Please design the driving end of a coupling. It grips a stepper motor's shaft and turns a plastic disc above it, with 1.2 N m in both directions and no slip or play.

Heights run from the motor's flange face. A fixed pilot 38.1 mm across rises to 1.6 mm. The shaft is 8 mm in diameter and stands 21 mm high, with a flat 3.5 mm from its axis that runs from 6 mm up to the end. The disc's lower face is at 11 mm. It is 25 mm across, with a 9 mm bore and a slot 4.95 mm wide and 3.2 mm deep across it.

The part turns in an opening 37.5 mm wide, and its fastenings must be reached from one side through that opening. It has to sit at a set angle to the shaft's flat. Volume: 600 a year.

A set screw alone would tilt the part and work loose under reversing torque, so a slit clamp does the gripping. I turn it from 7075 bar, 25 mm across, and ream the bore to 8 mm. The body is 8 mm high and stands 1.4 mm above the pilot. On top I mill a tenon 5 mm wide and 3 mm high for the disc's slot.

A 1 mm slit runs from bore to rim through the body, at right angles to the tenon. One M3 screw, 8.5 mm from the axis, closes it; its head sits in an open notch and it has 6 mm of thread. I estimate slip at about 4.7 N m, to be tested.

An M4 set screw on the flat fixes the angle. It sits 6 mm above the collar's lower face, because at mid-height it would overhang the flat's lower end. Both screws go in from the same side.

CAD program (FreeCAD, mm):

```python
"""Clamp collar. It grips the motor's shaft; its tenon runs along y.

z = 0 is the collar's lower face, 3 mm above the motor's flange face.
"""

import FreeCAD as App
import Part
from FreeCAD import Vector

LEAD = 0.3  # lead-in of holes and small ends
CLEARANCE = {3: 3.4, 4: 4.5, 5: 5.5, 6: 6.6}
COUNTERBORE = {3: 6.0, 4: 7.5, 5: 9.5}
SHAFT_D = 8
COLLAR_D = 25
COLLAR_L = 8
TENON_W, TENON_H = 5, 3
SLIT_W = 1
CLAMP_M = 3
CLAMP_X = 8.5
CLAMP_Z = COLLAR_L / 2
CLAMP_SEAT = 3.5
SET_M = 4
SET_Z = 6


def end_edges(part):
    return [e for e in part.Edges if isinstance(e.Curve, Part.Circle)]


def beside_tenon():
    """What is milled away on both sides of a tenon that stands on y = 0, with its lead-in."""
    half = TENON_W / 2
    points = [(half, 0), (COLLAR_D, 0), (COLLAR_D, TENON_H), (half - LEAD, TENON_H), (half, TENON_H - LEAD)]
    outline = Part.makePolygon([Vector(x, y, -COLLAR_D) for x, y in points + points[:1]])
    waste = Part.Face(outline).extrude(Vector(0, 0, 2 * COLLAR_D))
    return Part.makeCompound([waste, waste.mirror(Vector(0, 0, 0), Vector(1, 0, 0))])


height = COLLAR_L + TENON_H
collar = Part.makeCylinder(COLLAR_D / 2, height)
collar = collar.makeChamfer(LEAD, end_edges(collar))

bore_r = SHAFT_D / 2
collar = collar.cut(Part.makeCylinder(bore_r, height))
collar = collar.cut(Part.makeCone(bore_r + LEAD, bore_r, LEAD))
collar = collar.cut(Part.makeCone(bore_r, bore_r + LEAD, LEAD, Vector(0, 0, height - LEAD)))

waste = beside_tenon()
waste.Placement = App.Placement(Vector(0, 0, COLLAR_L), App.Rotation(Vector(1, 0, 0), 90))
collar = collar.cut(waste)

collar = collar.cut(Part.makeBox(COLLAR_D, SLIT_W, COLLAR_L, Vector(0, -SLIT_W / 2, 0)))

cross_holes = [
    (CLAMP_X, CLAMP_Z, CLAMP_M, COLLAR_D),
    (CLAMP_X, CLAMP_Z, CLEARANCE[CLAMP_M], 0),
    (0, SET_Z, SET_M, 0),
]
for x, z, d, start in cross_holes:
    collar = collar.cut(Part.makeCylinder(d / 2, 2 * COLLAR_D, Vector(x, start, z), Vector(0, -1, 0)))

# an open notch takes the clamp screw's head
notch_r = COUNTERBORE[CLAMP_M] / 2
low = Vector(CLAMP_X, -CLAMP_SEAT, CLAMP_Z - notch_r)
high = Vector(CLAMP_X, -CLAMP_SEAT, CLAMP_Z + notch_r)
tip = Vector(CLAMP_X - notch_r, -CLAMP_SEAT, CLAMP_Z)
out = Vector(COLLAR_D, 0, 0)
notch = Part.Wire([
    Part.Arc(low, tip, high).toShape(),
    Part.LineSegment(high, high + out).toShape(),
    Part.LineSegment(high + out, low + out).toShape(),
    Part.LineSegment(low + out, low).toShape(),
])
collar = collar.cut(Part.Face(notch).extrude(Vector(0, -COLLAR_D, 0)))

result = collar.removeSplitter()
Part.show(result)
```
